Each of a vehicle's three underwater thrusters is a stack of round parts squeezed together by two tie rods, and this piece passes the rods' pull to the plug at the stack's foot. The plug's flat end is 38 mm across; the rods are M3, 23.5 mm either side of the axis, and pull 250 N each. A 2 mm dowel in the plug, 14.5 mm from the axis, must lock it at 90, 210 or 330 degrees from the line of the rods, depending on the thruster, and one version has to serve all 300 pieces a year in silty fresh water.

It is a flat ring with two lugs, laser-cut from 3 mm stainless 316, which stays in the water without a coating. The lugs are 8 mm wide, with 3.4 mm holes for the rods.

The plug supports the plate out to 19 mm, so each lug bends over the last 4.5 mm: 250 × 4.5 / (8 × 3² / 6) = 94 MPa, under half of yield. At 2 mm thick it would be 211 MPa, which is about the yield of 316. Fillets of 2 mm join lugs and ring.

Three reamed 2 mm holes at 14.5 mm radius give the three plug positions, so one piece fits every thruster. The ring runs from a 22 mm bore to 36 mm outside, which leaves 2.5 mm of metal on both sides of each dowel hole, and the open middle saves 9 g.

The model, in CadQuery:

```python
"""Strap."""

from math import cos, radians, sin
import cadquery as cq

CLEAR = {2: 2.2, 2.5: 2.9, 3: 3.4, 3.5: 3.9, 4: 4.5}  # clearance holes
LEAD_ANGLES = (90, 330, 210)
DOWEL_R = 14.5
PIN_D = 2
STRAP_T = 3
STRAP_D = 36
STRAP_BORE = 22
LUG_R = 4
ROD_X = 23.5


def polar(r, angle):
    return r * cos(radians(angle)), r * sin(radians(angle))


def lugged_disc(d, t):
    """A disc with a lug for each tie rod."""
    lugs = cq.Workplane("XY").slot2D(2 * (ROD_X + LUG_R), 2 * LUG_R).extrude(t)
    return (
        cq.Workplane("XY")
        .circle(d / 2)
        .extrude(t)
        .union(lugs)
        .edges("|Z")
        .filter(lambda e: abs(e.Center().x) < d / 2)
        .fillet(2)
        .faces(">Z")
        .workplane()
        .rarray(2 * ROD_X, 1, 2, 1)
        .hole(CLEAR[3])
    )


strap = (
    lugged_disc(STRAP_D, STRAP_T)
    .faces(">Z")
    .workplane()
    .hole(STRAP_BORE)
    .faces(">Z")
    .workplane()
    .pushPoints([polar(DOWEL_R, a) for a in LEAD_ANGLES])
    .hole(PIN_D)
)

result = strap
```
